An M8 adjusting screw sets a pump's pressure limit by pushing two nested springs, and this piece stands between screw and springs. It slides in a cap's 19 mm bore, 1.5 mm inward and 5 mm outward from its usual place, where the cap's end wall lies 12.5 mm behind the springs' ends. The springs measure 18.5 mm outside, with a bore of 6.3 mm in the inner one, and push with up to 1.2 kN. Case oil at 2 bar absolute fills the springs' side and must not leak out along the screw's thread. The pump is made 8,000 times a year, with one of these in each.

The outward travel decides the thickness: 12.5 less 5 leaves 7.5 mm, so the disc is 7 mm thick and still clears the end wall by 0.5.

It slides only when someone turns the screw, so soft free-cutting steel is enough, turned from bar. The 18.92 mm diameter gives 0.04 mm of play all round, and the springs stand fully on its face.

Sealing on the disc keeps the oil away from the screw's thread. A groove in the middle of the rim, 15.8 mm at its floor and 2.65 wide, takes an O-ring of 2 mm cord. The ring is squeezed to 1.6 mm, or by a fifth, and 2.2 mm of steel stands on each side of it.

A spigot 5.7 mm across and 3 long centres the inner spring. The back is flat, because the screw only presses on it.

The part in build123d (millimetres):

```python
"""Limiter follower."""

from collections import namedtuple
from build123d import *

ON_BASE = (Align.CENTER, Align.CENTER, Align.MIN)
HANGING = (Align.CENTER, Align.CENTER, Align.MAX)
SQUEEZE = 0.8  # an O-ring's groove is this many cords deep
FOLLOWER_T = 7
FOLLOWER_SPIGOT = 3
FOLLOWER_PLAY = 0.04
Coil = namedtuple("Coil", "wire od coils free fitted")
Stage = namedtuple("Stage", "z face nose thread hexagon corners cap_l cap_wall bore chamber flange coil inner screw turns cap_ring follower_ring back_up")
LIMITER = Stage(16, 84, 28, 24, 28.575, 30.6, 35, 9, 19, 20, 19.6, Coil(3.7, 18.5, 6, 48.3, 43), Coil(2.1, 10.5, 10, 48.3, 43),
                20, (-1.2, 4), (23, 2), (15.5, 2), 0)


def guide_r(stage):
    coil = stage.inner or stage.coil
    return coil.od / 2 - coil.wire - 0.3


def follower_groove(stage):
    """Floor diameter and width of the O-ring's groove; back_up widens it for a back-up ring, and is 0 here, where there is none."""
    cord = stage.follower_ring[1]
    return stage.bore - 2 * SQUEEZE * cord, {1.5: 2.15, 2: 2.65}[cord] + stage.back_up


stage = LIMITER

floor, width = follower_groove(stage)
with BuildPart() as follower:
    Cylinder(stage.bore / 2 - FOLLOWER_PLAY, FOLLOWER_T, align=ON_BASE)
    with Locations((0, 0, FOLLOWER_T / 2)):
        Cylinder(stage.bore, width, mode=Mode.SUBTRACT)
        Cylinder(floor / 2, width)
    Cylinder(guide_r(stage), FOLLOWER_SPIGOT, align=HANGING)

result = follower.part
```
